Two small motors swing a toy dog's legs, each through a worm. The legs must stay where they stop with the motor off, so the wheel must never drive the worm back.

Distances are from the motor's front face, along its shaft.
- Shaft: 2 mm, knurled, ends at 9.5 mm. The motor's nose, 6 mm across, ends at 1.6.
- Worm wheel: acetal, module 0.5, 24 teeth, 3 mm wide. Its axis crosses at 8.7 mm, 8.5 mm to the side.
- The case wall is at 15 mm.
- Speed up to 9,000 rpm; 8 N along the shaft when a child forces a leg.
- The place along the shaft must come right without a gauge.
- 200,000 a year.

Locking asks for a shallow thread. One start on a 5 mm pitch diameter has a lead of 1.57 mm and an angle of 5.7 degrees. Nylon on acetal, with a friction near 0.1 at rest, holds up to about 6 degrees. Nylon also makes an unlike pair with the wheel.

So the thread locks, but with almost no margin. Grease or shaking can take that away, and then only the drag of the motor's brushes and magnets holds the leg. Before the mould is cut, a greased pair must hold the 8 N, shaken, with the motor off. If it creeps, a 6 mm pitch diameter brings the angle down to 4.8 degrees, which still needs a friction of 0.08, so that pair must pass the same test. The motor's seat, and the case's side beyond the motor, then move 0.5 mm away from the wheel.

The threaded part is 9 mm long, centred on the wheel at 8.7 mm. A plain 3.7 mm neck runs back to 2.1 mm from the motor, half a millimetre clear of its nose, and lengthens the grip.

The bore is 1.91 mm for a press on the knurl. It is blind, and its floor meets the shaft's end, so pressing home sets the position. At the thread's root 0.95 mm of wall remains, and the mouth is chamfered so that the knurl doesn't split it.

The mould parts along the axis, and a slide draws the bore.

The model, in build123d:

```python
"""Leg worm."""

import math
from functools import cache
from build123d import *

PRESS = 0.09
FAR = 70
LEAD = 0.3
STAGES = ((0.8, 12, 28, -25), (0.7, 10, 26, 87), (0.6, 10, 28, 34))
WORM_MODULE = 0.5
WORM_D = 5
WORM_LENGTH = 9
WORM_HUB = (3.7, 2.1)  # across; its end's distance from the motor's face
MOTOR, MOTOR_FACE = (20, 15, 25, 2, 9.5), 3.5  # 130 can: across, flats, length, shaft, its length


def tan(degrees):
    return math.tan(math.radians(degrees))


def polar(radius, degrees, centre=(0, 0)):
    return (centre[0] + radius * math.cos(math.radians(degrees)), centre[1] + radius * math.sin(math.radians(degrees)))


def peg(at, z0, z1, d, draft=0.0):
    """A round post, d across at z0, that widens by the draft toward z1."""
    base, high = Plane((*at[:2], z0), x_dir=(1, 0, 0), z_dir=(0, 0, z1 - z0)), abs(z1 - z0)
    return Solid.make_cone(d / 2, d / 2 + high * tan(draft), high, base) if draft else Solid.make_cylinder(d / 2, high, base)


def turned(points):
    """A solid of revolution about Z, from (radius, z) points."""
    return Solid.revolve(Face(Wire.make_polygon([(r, 0, z) for r, z in points])), 360, Axis.Z)


WORM_LEAD = math.pi * WORM_MODULE


@cache
def worm_blank():
    """A right-handed worm of one start, about its middle; its groove crosses X at 0."""
    tip, root = WORM_D / 2 + WORM_MODULE * 0.95, WORM_D / 2 - 1.2 * WORM_MODULE
    half = lambda r: WORM_LEAD / 4 + 0.04 + (r - WORM_D / 2) * tan(20)
    section = Face(Wire.make_polygon([(root, 0, -half(root)), (tip + 0.1, 0, -half(tip + 0.1)), (tip + 0.1, 0, half(tip + 0.1)), (root, 0, half(root))]))
    turn = Solid.sweep(section, Edge.make_helix(WORM_LEAD, WORM_LEAD, WORM_D / 2), is_frenet=True)
    with BuildPart() as worm:
        Cylinder(tip, WORM_LENGTH, rotation=(0, 0, 90))
        for k in range(-4, 4):
            add(turn.moved(Pos(0, 0, k * WORM_LEAD)), mode=Mode.SUBTRACT)
    return worm.part


def worm_bore(motor, along):
    """Blind, so that the shaft's end sets the worm's place: its middle stands so far along from the motor's face."""
    d, mouth = motor[3] - PRESS, WORM_HUB[1] - along
    return turned(((0, motor[4] - along), (d / 2, motor[4] - along), (d / 2, mouth + 0.5), (d / 2 + LEAD, mouth), (d / 2 + LEAD, -FAR), (0, -FAR)))


def gear_centres():
    centres = [(0, 0)]
    for module, pinion, wheel, way in STAGES:
        centres.append(polar(module * (pinion + wheel) / 2, way, centres[-1]))
    return centres


CENTRES = gear_centres()
LEG_WORM_AT = CENTRES[3][1] - MOTOR_FACE
motor = MOTOR
along = LEG_WORM_AT

with BuildPart() as part:
    add([worm_blank(), peg((0, 0), WORM_HUB[1] - along, 0, WORM_HUB[0])])
    add(worm_bore(motor, along), mode=Mode.SUBTRACT)

result = part.part
```
